Each long edge of a field robot's solar roof ends in a rail that closes the welded frame and holds sheet skins, module clamps and a hanging curtain, some 10 kg in all, doubled on rough tracks; 24 are needed a year. Rafters 40 mm high meet its inner side at ±140 and ±1470 mm from the middle, their tops 33 mm below its own, and 25 mm wide end rails butt against it with their outer faces at ±1692 mm. On top come M5 screws at ±230, ±950 and ±1610 mm and M6 screws at ±145 and ±1525 mm; on the outer side, five 4.8 mm tapping screws, 380 mm apart and centred on −55 mm, hold the curtain 55 mm below the top, whichever side of the robot the rail is on.

A narrow, deep tube suits an edge that is wanted for its faces more than its strength. I take 25 × 80 × 3 mm in 6063, sawn to 3384 mm so that it covers the end rails.

The rafters end 73 mm below the top, so a depth of 80 mm leaves 7 mm under them for the weld. Bending is slight: 200 N spread over the 1330 mm between rafters makes about 3 MPa.

The top screws will be undone for service, so they get rivet nuts, six M5 and four M6, in countersunk holes. The skins then lie flat on the rail. The curtain's screws cut their own thread in 3.8 mm holes.

Those holes are off centre by 55 mm, which would make the rails handed. I drill them through both side walls instead. Either side can then face outward, and one jig and one piece serve both edges.

CAD program (OpenSCAD, mm):

```openscad
// Eave rail, along +x from its front end. The brief's middle is at x = 1692 here, and its top at z = 40.

$fn = 96;
eps = 0.01;

function both(values) = [for (value = values, side = [-1, 1]) side * value];
function row(count, pitch) = [for (k = [0 : count - 1]) (k - (count - 1) / 2) * pitch];

PILOT = 3.8;  // for the 4.8 tapping screws
RIVET_NUT = [[5, 7], [6, 9]];  // thread and hole
NUT_SINK = 1.5;  // depth of the flush head
MODULE_L = 1660;
MODULE_X = 5;  // inner corner of each module
GABLE_X = MODULE_X + MODULE_L + 2;
SKIN = 2;  // sheet of the nose, tail, fairings and strip
EAVE_CLAMP_X = both([145, 1525]);
EAVE_SCREW_X = both([230, 950, 1610]);
EDGE_W = 25;
EDGE_H = 80;
EDGE_WALL = 3;
EDGE_R = 2;
EDGE_DROP = SKIN + EDGE_H / 2;
EAVE_RAIL_L = 2 * (GABLE_X + EDGE_W);
HOOD_X = -55;
CURTAIN_TOP_SCREWS = row(5, 380);
CURTAIN_SCREW_DROP = SKIN + EDGE_H - 25;

// A length of rectangular stock along +x from the origin.
module tube(w, h, wall, length, r) {
    rotate([90, 0, 90])
        linear_extrude(length)
            difference() {
                offset(r = r) square([w - 2 * r, h - 2 * r], center = true);
                square([w - 2 * wall, h - 2 * wall], center = true);
            }
}

// Countersunk hole for a flush rivet nut.
module nut_hole(d, wall) {
    r = lookup(d, RIVET_NUT) / 2;
    translate([0, 0, -wall - eps])
        cylinder(r = r, h = wall + 2 * eps);
    translate([0, 0, -NUT_SINK])
        cylinder(r1 = r, r2 = r + NUT_SINK + eps, h = NUT_SINK + eps);
}

middle = EAVE_RAIL_L / 2;

difference() {
    tube(EDGE_W, EDGE_H, EDGE_WALL, EAVE_RAIL_L, EDGE_R);

    for (x = EAVE_SCREW_X)
        translate([middle + x, 0, EDGE_H / 2]) nut_hole(5, EDGE_WALL);
    for (x = EAVE_CLAMP_X)
        translate([middle + x, 0, EDGE_H / 2]) nut_hole(6, EDGE_WALL);

    for (x = CURTAIN_TOP_SCREWS)
        translate([middle + HOOD_X + x, 0, EDGE_DROP - CURTAIN_SCREW_DROP])
            rotate([90, 0, 0])
                cylinder(d = PILOT, h = EDGE_W + 2 * eps, center = true);
}
```
